Inside a robot's tilting head, this part carries 2 kg of cameras and closes the underside of their sealed case. Origin: middle of the head's width, 62 mm ahead of the tilt axis, on the hood's flat floor, on which the part lies; y forward.

- Side arms: inner faces at x ±92. M3 screws come in at height 25, y −80, 0 and 85.
- Units, each on two M3 screws from below: x 42 at y 20, 90; −48 at 42, 82; −2 at 70, 90; 0 at −57, −27; −48 at −3, 11; −4 at 8, 44. The screws also centre them.
- Case: rim 170 mm wide on a gasket from y −80 to 110. M3 screws from above at x ±81.5, y −66, 16, 98.
- Hood floor: M3 screws from below at x ±60, y −91.
- Nothing may pass y 111.
- Tilt from −30° to +90°. 80 a year.

The arms want upright faces and the case wants one flat floor, so I fold a tray: 5052, laser-cut with two bends, 184 mm wide outside and 210.5 long. It ends at y 110.5.

The sheet is 3 mm thick for the sake of its screws. An M3 thread gets six turns in it, so case, hood and arms screw straight into the tray without nuts. An M3 countersink also fits. The units' screws need it, because the tray lies on the hood's floor and no head may stand out below. The cones also centre each unit, as asked. But these twelve holes open into the case inside its gasket, and metal cones alone don't keep water out. So each of these screws goes in with a ring of neutral-cure silicone under its head, which doesn't attack the bare aluminium. What squeezes out is wiped flush, so that the tray still lies flat, and a screw that has been out gets a fresh ring.

The inside bend radius is 3 mm, which leaves the floor flat out to x ±86. The case's rim needs ±85. The side walls are 34 mm high and take the arms' screws at 25, well above the bend. Threads and countersinks are made in a jig after bending, and the tray stays uncoated.

The model, in FreeCAD:

```python
"""Camera sled.

x is the brief's x, y is the brief's height plus 888, and z is the brief's y reversed, so that it runs backward."""

import FreeCAD as App
import Part
from FreeCAD import Vector

TILT_X = -92
SHEET = 2
STOUT = 3
HEAD_FLOOR_Z = 886
SLED_Z, SLED_Y, SLED_TOP_Z, SLED_SCREW_YS, SLED_SCREW_Z = HEAD_FLOOR_Z + SHEET, (-100, 110.5), 922, (-80, 0, 85), 913
SLED_UNITS = {"zoom": (42, 55, 70), "thermal": (-48, 62, 40), "wiper": (-2, 80, 20), "video": (0, -42, 30), "heater": (-48, 4, 14), "converter": (-4, 26, 36)}  # x, y, screw pitch
CAMERA_CASE_SCREWS, HOOD_FOOT_SCREWS = [(side * 81.5, y) for side in (-1, 1) for y in (-66, 16, 98)], [(-60, -91), (60, -91)]
UP = Vector(0, 0, 1)
FORWARD = Vector(0, 1, 0)
CLEARANCE = {3: 3.4, 4: 4.5, 5: 5.5, 6: 6.6, 8: 9}
COUNTERSINK = {3: 6.72, 4: 8.96, 6: 13.44}  # ISO 10642


def bent(points, inner, t, length):
    """A bent sheet: points are the corners of its outer face, inner those of its inner face, the inside radius is t."""
    corners = [Vector(x, y, -SLED_Y[1]) for x, y in [*points, *reversed(inner)]]
    sheet = Part.Face(Part.makePolygon([*corners, corners[0]])).extrude(UP * length)
    for (x, y), radius in ((points[1], 2 * t), (inner[1], t)):
        bends = [e for e in sheet.Edges
                 if abs(e.Length - length) < 1e-4
                 and abs(abs(e.CenterOfMass.x) - abs(x)) < 1e-4
                 and abs(e.CenterOfMass.y - y) < 1e-4]
        sheet = sheet.makeFillet(radius, bends)
    return sheet


def tapped(at, along, m, thickness):
    """A tapped through hole. Threads are plain, at their major diameter."""
    return Part.makeCylinder(m / 2, thickness + 1, at, along)


def countersunk(at, along, m, thickness):
    d, head = CLEARANCE[m], COUNTERSINK[m]
    sink = (head - d) / 2
    cone = Part.makeCone(head / 2, d / 2, sink, at, along)
    return cone.fuse(Part.makeCylinder(d / 2, thickness + 1 - sink, at + along * sink, along))


SLED = [(TILT_X, SLED_TOP_Z), (TILT_X, SLED_Z), (-TILT_X, SLED_Z), (-TILT_X, SLED_TOP_Z)]  # its z runs toward the tail
SLED_INNER = [(TILT_X + STOUT, SLED_TOP_Z), (TILT_X + STOUT, SLED_Z + STOUT), (-TILT_X - STOUT, SLED_Z + STOUT), (-TILT_X - STOUT, SLED_TOP_Z)]
SLED_SPOTS = [(x, y + side * pitch / 2) for x, y, pitch in SLED_UNITS.values() for side in (-1, 1)]
SLED_HOLES = [*(countersunk(Vector(x, SLED_Z, -y), FORWARD, 3, STOUT) for x, y in SLED_SPOTS),  # the countersunk heads centre each unit, and are sealed with silicone, since these holes open into the case
              *(tapped(Vector(x, SLED_Z, -y), FORWARD, 3, STOUT) for x, y in CAMERA_CASE_SCREWS + HOOD_FOOT_SCREWS),
              *(tapped(Vector(side * -TILT_X, SLED_SCREW_Z, -y), Vector(-side, 0, 0), 3, STOUT) for side in (-1, 1) for y in SLED_SCREW_YS)]

sled = bent(SLED, SLED_INNER, STOUT, SLED_Y[1] - SLED_Y[0])
sled = sled.cut(SLED_HOLES)

result = sled
Part.show(result)
```
